- Job: joins one arm of a six-rotor aircraft to its hub. 360 a year.
- Datum: midway between the two hub plates, X outward, Z up.
- Hub plates: inner faces at z = +18 and -18 mm. Each ends at x = 16 and has four 3.4 mm holes at x = ±9, y = ±13.5.
- Arm: a 25 mm round tube whose axis passes through the datum and rises 6 degrees outward. It has a 3.2 mm hole on top, 36 mm from its inner end. It must come out for repair, and must not turn or slide in use.
- Two 3.5 mm leads and one of 1.6 mm pass from the hub into the tube.
- Load: 27 N of lift, square to the tube and 364 mm along it from the datum, with 0.75 N·m of motor torque about the same line.
- Outdoors, with steady vibration.

The lift makes 27 x 0.364 = 9.8 N·m, which the plates take as 273 N each, or about 70 N a screw. That suits M3 threads 7.5 mm deep in solid 6061-T6, so I mill the socket in one piece.

The tube goes 47 mm deep into a 25.1 mm bore and stops on a shoulder, behind which a 20 mm hole passes the leads. Outside the hub the body narrows to a 30 mm collar with a lug on one side. A 1 mm slit lets one M3 screw, 19 mm from the tube's axis, pinch the collar. A second M3 screw enters the tube from above as a key, so that holding it does not rest on friction alone.

To save weight, both plate faces have a channel 2.5 mm deep between the screws, and the sides are waisted from 33 to 29 mm. The plate faces are milled first, and the sloping bore on an angle plate.

The model, in CadQuery:

```python
"""Arm socket."""

import cadquery as cq

M3 = 3
M3_CORE = 2.5
M3_CLEAR = 3.4
TUBE_D = 25
TUBE_SEAT = TUBE_D + 0.1  # takes drawn tube at its largest
HUB_GAP = 36
DIHEDRAL = 6
SOCKET_BACK = 13
SOCKET_FRONT = 15
SOCKET_W = 33
SOCKET_SCREWS = (18, 27)
SOCKET_MOUTH, SOCKET_DEPTH, SOCKET_THREAD, SOCKET_DRILL, WAIST, WAIST_R = 37, 47, 7.5, 9.5, 2, 6.5
CHANNEL_X, CHANNEL_W, CHANNEL_DEEP = 12, 19, 2.5  # lightens both plate faces between the screws
NOSE_D, LUG_Y, LUG_H, LUG_L, LUG_FILLET, LEAD_IN, WIRE_BORE = 30, 23, 12, 14, 5.5, 0.8, 20
PINCH_X, PINCH_Y, KEY_X, SEAT_D, SEAT_DEEP = -6.5, 19, -11, 6.5, 0.4
SLIT_W, SLIT_R, SLIT_X, SLIT_Y = 1, 20, -14, 31


def nose(length):
    """The collar with its pinch lug, along X from the shoulder."""
    shoulder = cq.Workplane("YZ", origin=(SOCKET_FRONT, 0, 0))
    lug = shoulder.center(LUG_Y / 2, 0).rect(LUG_Y, LUG_H).extrude(length)
    return (
        shoulder.circle(NOSE_D / 2)
        .extrude(length)
        .union(lug)
        .edges("|X and (not >Y)")
        .fillet(LUG_FILLET)
        .edges("|X and >Y")
        .fillet(1)
    )


def nose_cuts(depth):
    """Bore, wire way, slit, pinch screw and key screw. The bore lies along X with its mouth at the origin."""
    r = TUBE_SEAT / 2
    bore = (
        cq.Workplane("XY")
        .polyline([
            (0, 0),
            (0, r + LEAD_IN),
            (-LEAD_IN, r),
            (-depth, r),
            (-depth, WIRE_BORE / 2),
            (-depth - 20, WIRE_BORE / 2),
            (-depth - 20, 0),
        ])
        .close()
        .revolve(360, (0, 0, 0), (1, 0, 0))
    )
    slit = (
        cq.Workplane("XY", origin=(0, SLIT_Y, -SLIT_W / 2))
        .slot2D(2 * SLIT_R - 2 * SLIT_X, 2 * SLIT_R)
        .extrude(SLIT_W)
    )
    pinch = cq.Workplane("XY", origin=(PINCH_X, PINCH_Y, 0))
    key = cq.Workplane("XY", origin=(KEY_X, 0, 0))
    return (
        bore.union(slit)
        .union(pinch.circle(M3_CLEAR / 2).extrude(LUG_H))
        .union(pinch.circle(M3 / 2).extrude(-LUG_H))
        .union(key.circle(M3 / 2).extrude(NOSE_D / 2))
        .union(pinch.workplane(offset=LUG_H / 2 - SEAT_DEEP).circle(SEAT_D / 2).extrude(6))
        .union(key.workplane(offset=NOSE_D / 2 - SEAT_DEEP).circle(SEAT_D / 2).extrude(6))
    )


def socket_outline():
    """The arm socket from above, as thick as the hub gap."""
    base = cq.Workplane("XY", origin=(0, 0, -HUB_GAP / 2))
    waists = (
        base.pushPoints([(0, y * (SOCKET_W / 2 + WAIST_R - WAIST)) for y in (-1, 1)])
        .circle(WAIST_R)
        .extrude(HUB_GAP)
    )
    return (
        base.polyline([
            (-SOCKET_BACK, -SOCKET_W / 2),
            (SOCKET_MOUTH + 3, -SOCKET_W / 2),
            (SOCKET_MOUTH + 3, LUG_Y + 1),
            (SOCKET_MOUTH - LUG_L, LUG_Y + 1),
            (SOCKET_MOUTH - LUG_L, SOCKET_W / 2),
            (-SOCKET_BACK, SOCKET_W / 2),
        ])
        .close()
        .extrude(HUB_GAP)
        .edges("|Z")
        .edges(cq.selectors.NearestToPointSelector((SOCKET_MOUTH - LUG_L, SOCKET_W / 2, 0)))
        .fillet(WAIST_R)
        .edges("|Z and <X")
        .fillet(3)
        .cut(waists)
    )


def face_cuts():
    """Screw holes and channel of the upper plate face."""
    face = cq.Workplane("XY", origin=(0, 0, HUB_GAP / 2))
    channel_l = CHANNEL_X + SOCKET_BACK + WAIST_R
    channel = (
        face.center(CHANNEL_X - channel_l / 2, 0)
        .rect(channel_l, CHANNEL_W)
        .extrude(-CHANNEL_DEEP)
        .edges("|Z")
        .fillet(WAIST_R)
    )
    threads = face.rarray(*SOCKET_SCREWS, 2, 2).circle(M3 / 2).extrude(-SOCKET_THREAD)
    drills = face.rarray(*SOCKET_SCREWS, 2, 2).circle(M3_CORE / 2).extrude(-SOCKET_DRILL)
    return threads.union(drills).union(channel)


plate_cuts = face_cuts()

result = (
    cq.Workplane("YZ", origin=(SOCKET_FRONT, 0, 0))
    .rect(2 * LUG_Y, 2 * HUB_GAP)
    .extrude(-SOCKET_DEPTH)
    .union(nose(SOCKET_MOUTH - SOCKET_FRONT))
    .cut(nose_cuts(SOCKET_DEPTH).translate((SOCKET_MOUTH, 0, 0)))
    .rotate((0, 0, 0), (0, 1, 0), -DIHEDRAL)
    .intersect(socket_outline())
    .cut(plate_cuts)
    .cut(plate_cuts.mirror("XY"))
)
```
